A removable fixture plate stands on three 8 mm steel balls and must return to the same place each time. One seat under each ball does this.

- The seat must hold its ball sideways, yet leave it free along the line to the plate's centre, so that the plate can expand.
- Table: 8 mm thick steel, with a 10.2 mm hole that has two flats 8.2 mm apart, parallel to that line.
- Seated, the ball's centre is 6.5 mm above the table and the plate's underside 6 mm above it.
- Load on one seat: 380 N at worst, from the work and a hold-down spring.
- Many plate changes; chips and coolant.
- Nothing may stand out under the table.
- 600 a year.

A 90° vee along the free line touches the ball at two points and fixes it sideways and in height. Its root lies 0.84 mm above the table, which puts the ball's centre at 6.5 mm. The head is 14 mm across and 4.5 mm high. The ball touches 0.8 mm below the rim, and 1.5 mm stays clear under the plate.

Each flank takes 380/(2 cos 45°) = 269 N. On an 8 mm ball that means a peak contact pressure of about 3,500 MPa. Soft steel would dent, so I use 420 and harden it. Slight bedding-in is still possible at full load and should be done before a master is measured.

The spigot is 10 mm in diameter with flats 8 mm apart. They aim the vee and leave 0.1 mm for adhesive. At 7.5 mm long it stays inside the table.

It is turned from bar; flats and vee are then milled.

The part in CadQuery (millimetres):

```python
"""Plate seat."""

import math
import cadquery as cq

SIDES = (1, -1)
SOLE_Z = 109
SOLE_T = 8
BEAM_Z = SOLE_Z + SOLE_T
SADDLE_TOP = BEAM_Z + 35
TABLE_T, SEAT_D, SEAT_H, SEAT_SPIGOT, SEAT_BALL = 8, 14, 4.5, (10, 8), 8  # the spigot's two flats aim the vee
PLATE_T = 8
PLATE_TOP = 174
SEAT_BALL_Z = PLATE_TOP - PLATE_T + 0.5

TABLE_TOP = SADDLE_TOP + TABLE_T
SPIGOT_L = TABLE_T - 0.5
SPIGOT_R = SEAT_SPIGOT[0] / 2
PLATE_SEAT = [
    (0, -SPIGOT_L),
    (SPIGOT_R - 0.3, -SPIGOT_L),
    (SPIGOT_R, 0.3 - SPIGOT_L),
    (SPIGOT_R, 0),
    (SEAT_D / 2, 0),
    (SEAT_D / 2, SEAT_H),
    (0, SEAT_H),
]
VEE_APEX = SEAT_BALL_Z - SEAT_BALL / math.sqrt(2) - TABLE_TOP

seat = cq.Workplane("XZ").polyline(PLATE_SEAT).close().revolve(360, (0, 0), (0, 1))

vee = (
    cq.Workplane("YZ")
    .polyline([(0, VEE_APEX), (SEAT_H, SEAT_H + VEE_APEX), (-SEAT_H, SEAT_H + VEE_APEX)])
    .close()
    .extrude(SEAT_D, both=True)
)

flats = (
    cq.Workplane("XY", origin=(0, 0, -SPIGOT_L))
    .pushPoints([(0, s * (SEAT_SPIGOT[1] / 2 + 1)) for s in SIDES])
    .rect(SEAT_D, 2)
    .extrude(SPIGOT_L)
)

result = seat.cut(vee).cut(flats)
```
